This is the hollow motor shaft of a robot arm's joint. It drives a strain wave gear and carries everything that turns at motor speed. Positions are in mm from the joint's output face.

| Neighbour | Bore | From–to |
|---|---|---|
| Lip seal | 21 | 0.5–4.5 |
| Wave generator, with flat | 23 H6 | 8–20 |
| Lip seal | 24 | 27–31 |
| Bearing 6805, floating | 25 | 34–41 |
| Magnet rotor, bonded | 30 | 45–71 |
| Bearing 6805, locating | 25 | 77–84 |
| Brake hub, with flat | 24 | 87–100 |
| Encoder ring | 24 | 100–104 |

An 18 mm cable tube passes right through the shaft and must not touch it. Speed is 3,030 rpm, torque up to 1.9 N m, and the wave generator thrusts with up to 120 N. It must run on the shaft without lash, yet come off with a puller. 600 a year.

Torque is slight: across the 23 mm seat it makes under 2 MPa. Running accuracy and wear decide the design. The shaft is turned from heat-treated 42CrMo4 bar, and the journals, gear seat and seal tracks are ground.

From the output end the diameters step up through 21, 23, 24 and 25 mm, so nothing is pressed over a seal's track. A 19 mm bore leaves 0.5 mm all round the cable tube.

The wave generator's seat is 23.025 mm. That interference removes the lash, and a flat and a circlip groove in front of it back the fit.

Shoulders of 27.5 mm at 41 and 77 mm stop the two bearings. A groove at 84 mm takes a ring behind the locating bearing, which passes on the thrust. A 33 mm collar stops the rotor at 45 mm, on a 29.96 mm seat with room for adhesive.

A second flat drives the brake hub.

CAD program (CadQuery, mm):

```python
"""Large rotor shaft."""

import cadquery as cq

SLIP = 0.04
PRESS = 0.01
CAM_PRESS = 0.025
SHIELD_LIP = 1
NOSE_Z = 0.5

# One size of joint. z runs from the housing's output face to its cap.
nose_seal = (21, 29, 4)
shaft_seal = (24, 32, 4)
spline_z, spline_w = 6, 10
motor_z = 41
stator = (76, 46, 24)
winding = 4
rotor_bore = 30
bearing = (25, 37, 7)
shaft_bore = 19
flats = (0.8, 0.8)
circlip = (22, 1.2)
shaft_ring = (23.9, 1.2, 2.2)
shield_t = 8
posts = (23, 6)

race_z = spline_z + spline_w
cam_z = spline_z + 2
stack_z = motor_z + 1 + winding
stack_top = stack_z + stator[2]
rear_z = stack_top + winding + 1
cup_top = rear_z + 2
shield_top = cup_top + shield_t
fixed_top = shield_top - SHIELD_LIP
fixed_z = fixed_top - bearing[2]
journal_top = fixed_top + shaft_ring[1] + 1.3
read_z = shield_top + posts[0]
shaft_top = read_z - 4
seat_d = bearing[0] - 1
cam_d = bearing[0] - 2

# The flats that back the wave generator's press fit and drive the brake hub: distance from the axis, start and end.
seat_z, cam_top = NOSE_Z + nose_seal[2] + 0.5, race_z + 4
shaft_flats = [
    (cam_d / 2 - flats[0], seat_z, cam_top),
    (seat_d / 2 - flats[1], journal_top, shaft_top),
]

# Diameter, start and end of what is ground: nose seal's track, wave generator's seat, shaft seal's track and front journal.
# Each is larger than the one before, so nothing is pressed over a seal's track.
journal, journal_z = bearing[0] + PRESS, motor_z - bearing[2] - 0.5
shaft_rounds = [
    (nose_seal[0], NOSE_Z + 0.5, seat_z),
    (cam_d + CAM_PRESS, seat_z, cam_top),
    (shaft_seal[0], cam_top, journal_z),
    (journal, journal_z, motor_z),
]

# DIN 471 grooves behind the rear bearing and in front of the wave generator: diameter, start and end.
shaft_grooves = [
    (shaft_ring[0], fixed_top, fixed_top + shaft_ring[1] + 0.1),
    (circlip[0], cam_z - circlip[1] - 0.1, cam_z),
]

# Radius and height of each corner of the turned profile, with the lead-in chamfers drawn in.
seat, shoulder, rotor = seat_d - SLIP, bearing[0] + 2.5, rotor_bore - SLIP
shaft_profile = [(shaft_bore / 2, NOSE_Z + 0.5)]
for d, z0, z1 in shaft_rounds:
    shaft_profile += [(d / 2 - 0.2, z0), (d / 2, z0 + 0.2), (d / 2, z1)]
shaft_profile += [
    (shoulder / 2, motor_z),
    (shoulder / 2, motor_z + 1),
    ((rotor_bore + 3) / 2, motor_z + 1),
    ((rotor_bore + 3) / 2, stack_z - 1),
    (rotor / 2, stack_z - 1),
    (rotor / 2, stack_top + 1),
    (shoulder / 2, stack_top + 2),
    (shoulder / 2, fixed_z),
    (journal / 2, fixed_z),
    (journal / 2, journal_top - 0.3),
    (journal / 2 - 0.3, journal_top),
    (seat / 2, journal_top),
    (seat / 2, shaft_top - 0.3),
    (seat / 2 - 0.3, shaft_top),
    (shaft_bore / 2, shaft_top),
]

shaft = cq.Workplane("XZ").polyline(shaft_profile).close().revolve(360, (0, 0), (0, 1))

for root, z0, z1 in shaft_grooves:
    shaft = shaft.cut(
        cq.Workplane("XY", origin=(0, 0, z0)).circle(rotor_bore / 2).circle(root / 2).extrude(z1 - z0)
    )

for x, z0, z1 in shaft_flats:
    shaft = shaft.cut(
        cq.Workplane("XY", origin=(x, 0, z0)).box(seat_d, seat_d, z1 - z0, centered=(False, True, False))
    )

result = shaft
```
